This wall closes the left end of a tube furnace's lower shell. Sizes count from its outer face and the tube's axis.

- It joins front and rear walls whose inner faces are 457 mm apart. Their inward folds leave 424 mm between them at the top and 370 mm at the foot.
- Top edge 4 mm below the axis; foot on a deck 262 mm below.
- A 180 mm fibre sleeve passes out on the axis.
- Outside collar: M5 screws 100 mm either side, 20 mm down, and 88 mm either side, 91 mm down.
- Gas spring: M8 stud 170 mm behind the axis, 118 mm down, up to 1365 N. A welded pad behind the wall takes its thread.
- A lid stay, 16.5 to 26.5 mm inside, swings through the top from 119 mm behind the axis rearward. The lid must lift off with it.
- Lid bumper: 2.9 mm tapping screw, 17 mm inside, 198 mm in front.
- Air grille centred 164 mm down: vents 60 × 64 mm, 4.2 mm tapping screws at 84 × 80 mm.
- 40 a year.

Forty a year suits laser-cut and folded sheet, with no tool to pay for. I use 1.5 mm S235, welded into the shell and powder coated with it.

The top folds in 30 mm, which gives the bumper a seat, and the foot folds in 45 mm. Both folds stop 0.5 mm short of the neighbouring walls' folds, so the corners close without overlapping.

The sleeve's opening has a 182 mm bore, 1 mm clear all round, and the top fold is interrupted across it. From 116 mm behind the axis the fold is only 13.5 mm wide. That passes the stay with 3 mm to spare, and the notch runs out at the corner so that the lid can be lifted off.

An M5 thread would have under two turns in this sheet (1.5/0.8), so the collar's four holes are 6.4 mm for pressed-in nuts. The stud only passes through, in a 9 mm hole. A 68 × 70 mm window clears all the grille's vents, with four 3.2 mm pilot holes round it.

CAD program (build123d, mm):

```python
"""Lower left wall."""

from build123d import *

SIDES = (-1, 1)
SKIN = 1.5
CLEAR = {3: 3.4, 4: 4.5, 5: 5.5, 6: 6.6, 8: 9}
CLINCH_HOLE = {4: 5.4, 5: 6.4, 6: 8.7}
PILOT = 3.2  # for 4.2 tapping screws
CORNER_R = 3  # on cut plates
BODY_L, BODY_W, LOWER_H, LID_H, SPLIT_GAP = 1400, 460, 258, 268, 8
RIM_Z = SPLIT_GAP / 2  # each shell's rim, from the tube's axis
RIM, END_RIM, SHELL_FOOT, LID_FLANGE = 18, 30, 45, 25  # inward folds
BUFFER_X = 683
BUFFER_Y = -198
BUFFER_PILOT = 2.3
COLLAR_SCREWS = [(j * y, z) for j in SIDES for y, z in ((100, 20), (88, 91))]
GRILLE_DROP = 164
GRILLE_SCREWS = (84, 80)
GRILLE_WINDOW = (68, 70)
HINGE_OFF = 12
HINGE_Y = BODY_W / 2 + HINGE_OFF
STRUT_REACH, STRUT_UP = 72, 118  # ball studs, in front of the hinge line and over and under it
STRUT_Y = HINGE_Y - STRUT_REACH
STAY_T = 10
STAY_W = 30
STAY_R = 123
STAY_PLAY = 3
STRUT_PAD_T = 5
PACKING_T = 10
STRUT_PAD_X = BODY_L / 2 - SKIN - STRUT_PAD_T
STAY_X = STRUT_PAD_X - PACKING_T - STAY_T / 2
SLEEVE_D = 180
SLEEVE_HOLE = SLEEVE_D + 2  # in the end walls and collars


def grid(pitches):
    """The four corners of a hole pattern."""
    return [(i * pitches[0] / 2, j * pitches[1] / 2) for i in SIDES for j in SIDES]


def bent(corners, t):
    """The section of a folded sheet: one face runs through the corners, and the metal lies to its left."""
    points = [Vector(*c) for c in corners]
    ways = [(b - a).normalized() for a, b in zip(points, points[1:])]
    normals = [Vector(-w.Y, w.X) for w in (ways[0], *ways, ways[-1])]
    backs = [p + (m + n) * (t / (1 + m.dot(n))) for p, m, n in zip(points, normals, normals[1:])]
    with BuildSketch() as section:
        Polygon(*points, *backs[::-1], align=None)
        for face, back, a, b in zip(points[1:], backs[1:], ways, ways[1:]):
            outer, inner = (face, back) if a.cross(b).Z > 0 else (back, face)
            fillet(section.vertices().sort_by_distance(inner)[0], t)
            fillet(section.vertices().sort_by_distance(outer)[0], 2 * t)
    return section.sketch


def drill(spots, d, depth, plane=Plane.XY):
    """Round holes at spots of a plane, reaching depth to both sides of it."""
    with Locations(*[plane.location * Pos(*spot) for spot in spots]):
        Cylinder(d / 2, 2 * depth, mode=Mode.SUBTRACT)


def wall_section(way, rim):
    """A wall from its rim at the joint to the lower shell's foot (way -1) or the lid's top flange (way 1)."""
    high, flange = (LID_H, LID_FLANGE) if way > 0 else (LOWER_H, SHELL_FOOT)
    near, far = way * RIM_Z, way * (RIM_Z + high)
    return bent([(rim, near), (0, near), (0, far), (flange, far)][::-way], SKIN), far, flange


way = -1
rear = 1

section, far, flange = wall_section(way, END_RIM)
with BuildPart() as wall:
    extrude(Plane.XZ * section, BODY_W / 2 - SKIN, both=True)
    for z, neighbour in ((way * RIM_Z, RIM), (far, flange)):  # the corners clear the long walls' folds
        with Locations(*[(0, j * BODY_W / 2, z) for j in SIDES]):
            Box(4 * SHELL_FOOT, 2 * neighbour + 1, 4 * SKIN, mode=Mode.SUBTRACT)
    drill([(0, 0)], SLEEVE_HOLE, SKIN, Plane.YZ)
    Box(4 * END_RIM, SLEEVE_HOLE, 2 * (RIM_Z + 2 * SKIN), mode=Mode.SUBTRACT)
    drill([(y, way * z) for y, z in COLLAR_SCREWS], CLINCH_HOLE[5], SKIN, Plane.YZ)
    drill([(rear * STRUT_Y, way * STRUT_UP)], CLEAR[8], SKIN, Plane.YZ)
    # The stay leaves the lid by a notch; the lower rim is notched to its corner, so that the lid can be lifted off
    long = STAY_W + 2 * STAY_PLAY if way > 0 else STAY_R
    with BuildSketch(Plane.XY.offset(way * RIM_Z)):
        with Locations((BODY_L / 2 - STAY_X - STAY_T / 2 - STAY_PLAY + END_RIM / 2, rear * (HINGE_Y - STAY_R - STAY_PLAY + long / 2))):
            RectangleRounded(END_RIM, long, CORNER_R)
    extrude(amount=SKIN, both=True, mode=Mode.SUBTRACT)
    if way < 0:
        with BuildSketch(Plane.YZ):
            with Locations((0, -GRILLE_DROP)):
                RectangleRounded(*GRILLE_WINDOW, 4)
        extrude(amount=SKIN, mode=Mode.SUBTRACT)
        drill([(y, z - GRILLE_DROP) for y, z in grid(GRILLE_SCREWS)], PILOT, SKIN, Plane.YZ)
        drill([(BODY_L / 2 - BUFFER_X, rear * BUFFER_Y)], BUFFER_PILOT, SKIN, Plane.XY.offset(-RIM_Z))

result = wall.part
```
